- Lower thrust face of a vertical air-bearing spindle. When the wheel isn't cutting, it bears the rotor and wheel, about 28 kg. Grinding pushes the shaft up, against another face, whose 12 jets always press the disc down toward this one.
- Datum: this thrust face and the spindle's axis.
- Above it turns a hardened steel disc of 154 mm, on 16 µm of air, at up to 6,000 rpm. The shaft below the disc is 90 mm thick.
- A spacer ring, 156 mm inside, presses on the rim from above. A cap clamps from below, 26 mm under the datum, and has a hole for a 4 mm pin at radius 72 mm.
- Housing: 170 mm bore. Air at 0.5 MPa enters by one port, 13 mm below the datum, and must not leak past.
- Jets are bought: 0.2 mm orifices in brass bodies, 5 mm in diameter and 5 mm long.
- Air use should be low. Yearly need: 40.

If the air fails, disc and ring may touch, and the ring should suffer, not the shaft. So it is of CuSn12 bronze, turned from cast tube, with its seat and both faces ground.

The outside load is light: 28 kg is 275 N. The air of the face above adds roughly 900 N. Over about 11,500 mm² under the disc, the two make 0.10 MPa against a supply of 0.5 MPa. Six jets are enough, and they save air. They sit on a 124 mm circle, near the middle of the face's width, so the film is fed inward and outward. Each is pressed in until it lies 0.1 mm below the face, and not down to its bore's shoulder at 8 mm: that would leave a pocket 3 mm deep, in which the air can hammer.

A groove round the outside, 6 mm wide and level with the port, takes the air to six radial holes, which meet the jets' bores. An O-ring groove on each side of it keeps the air in.

The outside is 169.94 mm, a sliding fit in the housing. The bore of 92 mm clears the shaft by 1 mm. A blind hole underneath takes the locating pin.

The part in build123d (millimetres):

```python
"""Thrust ring. The lower thrust face, with half as many jets as the upper one, which takes the grinding load. The groove between its two O-rings feeds them. Origin: on the axis, on the lower face; the thrust face is at z = 26.
At 0.5 MPa, with the load on the wheel's rim, the thinnest film is 13 microns under 400 N, where the edge yields 4, and 6 microns under 1400 N."""

import math
from build123d import *

def polar(r, angle):
    return r * math.cos(math.radians(angle)), r * math.sin(math.radians(angle))


def span(size, middle=0):
    return middle - size / 2, middle + size / 2


JET = (5, 5)
JET_SEAT = 8
JET_ANGLES, THRUST_ANGLES, THRUST_JETS_D = range(0, 360, 60), range(0, 360, 30), 124
THRUST_JETS, THRUST_RING_JETS = ([polar(THRUST_JETS_D / 2, angle) for angle in angles] for angles in (THRUST_ANGLES, JET_ANGLES))
JET_FEED = 4.5
VENT_D = 4
THRUST_SEAT, THRUST_RING_BORE, THRUST_RING_H, THRUST_RING_SEALS, THRUST_RING_GROOVE = 170, 92, 26, (4.5, 21.5), 6
THRUST_RING_PIN = polar(72, 15)
SEAL_GROOVE = (4.8, 4.15)
JACKET_PLAY = 0.06
JACKET_PIN_SIZE = (4, 16)
PIN_GRIP = 0.02
ADD, CUT, MIDDLE = Mode.ADD, Mode.SUBTRACT, [(0, 0)]
ACROSS = {"X": Plane.YZ, "Y": Plane.XZ, "Z": Plane.XY}
ALONG = {"X": Vector(1, 0, 0), "Y": Vector(0, 1, 0), "Z": Vector(0, 0, 1)}


def outline(points, r=0):
    with BuildSketch() as sketch:
        Polygon(*points, align=None)
        if r:
            fillet(sketch.vertices(), r)
    return sketch.sketch


def prism(sketch, a, b, axis="Z", mode=ADD):
    extrude(Pos(ALONG[axis] * min(a, b)) * (ACROSS[axis] * sketch), abs(b - a), dir=ALONG[axis], mode=mode)


def rod(d, a, b, at=MIDDLE, axis="Z", mode=ADD):
    with BuildSketch() as sketch:
        with Locations(*at):
            Circle(d / 2)
    prism(sketch.sketch, a, b, axis, mode)


def hole(d, a, b, at=MIDDLE, axis="Z"):
    rod(d, a, b, at, axis, CUT)


def reamed(d, face, depth, at=MIDDLE, axis="Z"):
    """Blind holes for pins, drilled 2 deeper."""
    hole(d, face, face + depth, at, axis)
    hole(round(d - 0.2, 1), face, face + depth + math.copysign(2, depth), at, axis)


def turned(profile, mode=ADD):
    """A profile of (diameter, z), revolved about z."""
    revolve(Plane.XZ * outline([(d / 2, z) for d, z in profile]), Axis.Z, mode=mode)


def stepped(start, *steps, mode=ADD, lead=0, edge=0):
    """A shaft or bore along z. Each step is (diameter, where it ends); lead chamfers both ends, and edge the shoulders."""
    way = 2 if mode == CUT else -2
    (first, _), (last, end) = steps[0], steps[-1]
    profile = [(0, start), (first + way * lead, start), (first, start + lead)]
    for (d, z), (following, _) in zip(steps, steps[1:]):
        size = edge if abs(following - d) > 4 * edge else 0
        if (following - d) * way > 0:
            profile += [(d, z - size), (d + way * size, z), (following, z)]
        else:
            profile += [(d, z), (following + way * size, z), (following, z + size)]
    turned(dict.fromkeys([*profile, (last, end - lead), (last + way * lead, end), (0, end)]), mode)


def ring(outer, inner, a, b, mode=ADD):
    turned([(inner, a), (outer, a), (outer, b), (inner, b)], mode)


def radial_holes(d, angles, zs, r0, r1):
    with Locations(*[Plane((*polar((r0 + r1) / 2, angle), z), z_dir=(*polar(1, angle), 0)) for angle in angles for z in zs]):
        Cylinder(d / 2, abs(r1 - r0), mode=CUT)


seal_d, seal_w, middle = THRUST_SEAT - SEAL_GROOVE[0], SEAL_GROOVE[1], THRUST_RING_H / 2
with BuildPart() as part:
    stepped(0, (THRUST_SEAT - JACKET_PLAY, THRUST_RING_H), lead=0.5)
    stepped(0, (THRUST_RING_BORE, THRUST_RING_H), mode=CUT, lead=0.5)
    for z, width in ((THRUST_RING_SEALS[0], seal_w), (middle, THRUST_RING_GROOVE), (THRUST_RING_SEALS[1], seal_w)):
        ring(THRUST_SEAT, seal_d, *span(width, z), CUT)
    radial_holes(VENT_D, JET_ANGLES, [middle], THRUST_JETS_D / 2, THRUST_SEAT / 2)
    hole(JET_FEED, middle - 3, THRUST_RING_H, THRUST_RING_JETS)
    hole(JET[0], THRUST_RING_H - JET_SEAT, THRUST_RING_H, THRUST_RING_JETS)
    reamed(JACKET_PIN_SIZE[0] - PIN_GRIP, 0, JACKET_PIN_SIZE[1] / 2, [THRUST_RING_PIN])

result = part.part
```
